Each motor of a quadcopter turns on one of these shafts, 8,000 a year. Heights are from the lower face of the lower bearing. Two ball bearings of 2 mm bore lie at 0 to 2.5 and 6.5 to 9 mm. The aluminium rotor has a 2 H7 bore from 9 to 12.8 and must never come loose. Above it the shaft centres a propeller hub with a 1.54 mm bore, 5.6 mm high. Below the lower bearing there is 3.5 mm of free depth. The propeller pulls the rotor upward with 5.5 N, and the shaft has to pass this to the lower bearing's underside with little end play. Owners take the rotor out by hand to clean it, without forcing the bearings. It runs at 31,000 rpm under load, in dusty air.

Two fits on one nominal 2 mm decide this shaft. In the rotor it is ground to 2.018 mm for a press fit that I expect to hold at least 60 N, still to be tested. Below that it is 1.99 mm and slips through both bearings by hand. The thicker part goes into the rotor first and never has to pass a bearing.

I use 420 stainless, turned, hardened and then ground. The hard surface resists wear where the bearings slide on.

A groove of 1.5 mm diameter takes a standard clip under a 0.4 mm washer. It is 0.5 wide for a 0.4 clip, which leaves 0.1 mm of end play. Thrust there gives 5.5 / 1.77 mm² = 3 MPa.

The 1.5 mm nose ends at 18.2, just below the hub's top at 18.4. Overall length is 20 mm, and 1.8 of it lies below the bearing.

CAD program (CadQuery, mm):

```python
"""Shaft."""

import cadquery as cq

BELL_BOSS_Z = 9.5
SEAT_Z = 12.8
SHAFT_NOSE = 1.5
SHAFT_LEAD = 0.15
SHAFT_JOURNAL, SHAFT_FIT = 1.99, 2.018  # a slip fit in the bearings, and H7/s6 in the bell
SHAFT_END, SHAFT_STEP, SHAFT_TOP = -1.8, SEAT_Z - 0.25, 18.2
WASHER_T, CLIP_T, CLIP_GROOVE, END_PLAY = 0.4, 0.4, 1.5, 0.1  # DIN 6799 groove; the washer's thickness sets the play

GROOVE_Z = (-WASHER_T - CLIP_T - END_PLAY, -WASHER_T)

r, nose, top, lead = SHAFT_JOURNAL / 2, SHAFT_NOSE / 2, SHAFT_TOP, SHAFT_LEAD

# The section (radius, height) of a round piece.
profile = [
    (0, SHAFT_END),
    (r - lead, SHAFT_END),
    (r, SHAFT_END + lead),
    (r, GROOVE_Z[0]),
    (CLIP_GROOVE / 2, GROOVE_Z[0]),
    (CLIP_GROOVE / 2, GROOVE_Z[1]),
    (r, GROOVE_Z[1]),
    (r, BELL_BOSS_Z),
    (SHAFT_FIT / 2, BELL_BOSS_Z),
    (SHAFT_FIT / 2, SHAFT_STEP - SHAFT_FIT / 2 + nose),
    (nose, SHAFT_STEP),
    (nose, top - lead),
    (nose - lead, top),
    (0, top),
]

result = cq.Workplane("XZ").polyline(profile).close().revolve(360, (0, 0, 0), (0, 1, 0))
```
